A sprung wheel keeps a mower's cutter belt tight, and this is the arm that carries it, 300 a year, working in dust and clippings. Seen from above with the pivot at the origin, the arm holds an 18 mm press-fit bearing bush there, the wheel's M10 bolt at (52, 108) mm and the M10 screw of an extension spring at (−85, −45), which pulls with 500 N toward −y; both screws come from above, and nothing can be reached below. To change the belt, a fitter must swing the arm back against the spring with an ordinary half-inch square drive.

Wheel and spring lie on different sides of the pivot, so the arm is a flat bell crank: 120 mm to the wheel and 96 mm to the spring. I laser-cut it from 10 mm S235.

The thickness comes from the threads. With no access for nuts below, both M10 holes are tapped in the arm, and 10 mm gives them a full diameter of depth.

The spring's moment is 500 N × 85 mm = 42.5 N m. At the pivot the arm is 38 mm wide with an 18 mm bore, which gives about 20 MPa; the ends taper to 28 and 26 mm.

A 13 mm square hole halfway along the spring's side takes the drive, so no special tool is needed. The laser cuts it with the outline. The bush's seat is reamed afterwards, as a press fit needs, and it stays masked when the arm is zinc-plated.

The model, in OpenSCAD:

```openscad
// Idler arm.

$fn = 96;
eps = 0.01;

IDLER_PIVOT = [-205, 240];
IDLER_AT = [-153, 348];
IDLER_TAIL = [-290, 195];
IDLER_SQUARE = 13;
IDLER_ARM_T = 10;
IDLER_SEAT = 18;
IDLER_BOSS = 19;
IDLER_END = 14;

// The direction from a to b, in degrees.
function bearing_of(a, b) = atan2(b[1] - a[1], b[0] - a[0]);

function from_pivot(point) = point - IDLER_PIVOT;

// Round holes through the arm.
module pierce(points, d) {
    for (p = points)
        translate([p[0], p[1], -eps])
            cylinder(d = d, h = IDLER_ARM_T + 2 * eps);
}

// The outline that spans two circles.
module web(a, ra, b, rb) {
    hull() {
        translate(a) circle(ra);
        translate(b) circle(rb);
    }
}

tail = from_pivot(IDLER_TAIL);

difference() {
    linear_extrude(IDLER_ARM_T)
        difference() {
            union() {
                for (end = [[IDLER_AT, IDLER_END], [IDLER_TAIL, 13]])
                    web([0, 0], IDLER_BOSS, from_pivot(end[0]), end[1]);
            }
            translate(tail / 2)
                rotate(bearing_of([0, 0], tail))
                    square(IDLER_SQUARE, center = true);  // a 1/2 inch drive swings it back to free the belt
        }
    pierce([[0, 0]], IDLER_SEAT);  // H7
    pierce([from_pivot(IDLER_AT), tail], 10);  // tapped M10
}
```
